- Closes the underside of a quadcopter's centre. Four arms, 7 mm thick, lie on it along the diagonals, with a deck plate above them.
- Datum: aircraft centre, this plate's upper face.
- The deck has M3 threads 11 and 33 mm out along each diagonal. They end 11.5 mm up. Stock screws are 14 or 16 mm long, with heads 5.7 mm across and 1.65 mm high.
- Live parts hang 13.8 mm up, over the inner threads, and dip 1.5 mm in a hard landing.
- Four other M3 screw heads, 5.7 mm across, lie among the arms on a 30.5 mm square. A 2 mm key must reach them from below, and they must not drop out.
- Each rotor lifts 40 N at 210 mm. The arm bears on the deck's edge at 43 mm, so the inner screw pulls 40 × 167 / 32 = 210 N.
- The craft lands on this side, outdoors.
- 12,000 a year, at low cost.

The screw length settles this plate. It is routed from 3 mm phenolic laminate, a cheap insulating sheet. From a flat underside, a 14 mm screw would end 11 mm up, short of the thread's end. A 16 mm screw would end at 13 mm and meet the dipping board. Seats 6.5 mm wide, sunk 1 mm, bring the 14 mm screw to 12 mm: through its thread, and 1.8 mm from the live parts at rest. When they dip 1.5 mm, 0.3 mm is left.

The heads then stand 0.65 mm proud, and the craft rests on them. Under each head 2 mm of sheet remains. The 210 N pull spreads over about 17.5 mm², which is 12 MPa.

Four ears follow the arms out to 43 mm, to match the deck's grip, and the plate measures 62 x 82 mm overall. The 4 mm holes on the 30.5 mm square pass the key but hold back the 5.7 mm heads. Two hexagonal windows lie on the centreline.

CAD program (CadQuery, mm):

```python
"""Bottom plate. z = 0 is its underside; the datum, its upper face, lies at z = 3."""

import math
import cadquery as cq

PLATE = 3
ARM_SCREW_SEAT, ARM_SCREW_SINK = 6.5, 1  # so sunk, 14 mm screws end just past the deck's threads, and clear the live parts when these dip in a hard landing
M3_CLEAR = 3.2
ARM_SCREWS = (11, 33)  # along each diagonal
STACK_PITCH = 30.5  # standard flight stack, M3 on a 30.5 mm square
STACK_KEY_HOLE = 4
ARM_EAR = [(22.5, 13.5, 5), (31, 22, 3), (31, 30, 3), (24, 37, 6)]
BOTTOM_QUARTER = [*ARM_EAR, (12, 41, 4)]
BOTTOM_WINDOW = [(0, 17, 2), (4.5, 23, 2), (4.5, 30, 2), (0, 36, 2), (-4.5, 30, 2), (-4.5, 23, 2)]
ROTORS = [("front left", 135, -1, 56, 16), ("front right", 45, 1, 8, 44), ("rear right", -45, -1, 49.5, 2), ("rear left", -135, 1, 53, 4)]


def rounded(corners):
    """A closed outline through corners (x, y, radius)."""
    spots = [cq.Vector(x, y, 0) for x, y, _ in corners]
    outline = cq.Workplane("XY")
    for k, (_, _, r) in enumerate(corners):
        at = spots[k]
        back, on = (spots[k - 1] - at).normalized(), (spots[(k + 1) % len(spots)] - at).normalized()
        half = math.acos(back.dot(on)) / 2
        start = at + back * (r / math.tan(half))
        middle = at + (back + on).normalized() * (r / math.sin(half) - r)
        end = at + on * (r / math.tan(half))
        outline = outline.lineTo(start.x, start.y) if k else outline.moveTo(start.x, start.y)
        outline = outline.threePointArc((middle.x, middle.y), (end.x, end.y))
    return outline.close()


def left(corners):
    """The same corners on the left side, in running order."""
    return [(-c[0], *c[1:]) for c in corners[::-1] if c[0]]


def rear(corners):
    """The same corners behind the centre, in running order."""
    return [(c[0], -c[1], *c[2:]) for c in corners[::-1]]


def whole(half):
    return half + left(half)


def polar(radius, angle):
    return radius * math.cos(math.radians(angle)), radius * math.sin(math.radians(angle))


ARM_SCREW_SPOTS = [polar(r, rotor[1]) for rotor in ROTORS for r in ARM_SCREWS]

plate = (
    rounded(whole(rear(BOTTOM_QUARTER) + BOTTOM_QUARTER))
    .extrude(PLATE)
    .cut(rounded(BOTTOM_WINDOW).extrude(PLATE))
    .cut(rounded(rear(BOTTOM_WINDOW)).extrude(PLATE))
)
plate = (
    plate.faces("<Z")
    .workplane(origin=(0, 0, 0))
    .pushPoints(ARM_SCREW_SPOTS)
    .cboreHole(M3_CLEAR, ARM_SCREW_SEAT, ARM_SCREW_SINK)
)
plate = (
    plate.faces("<Z")
    .workplane(origin=(0, 0, 0))
    .rarray(STACK_PITCH, STACK_PITCH, 2, 2)
    .hole(STACK_KEY_HOLE)
)

result = plate
```
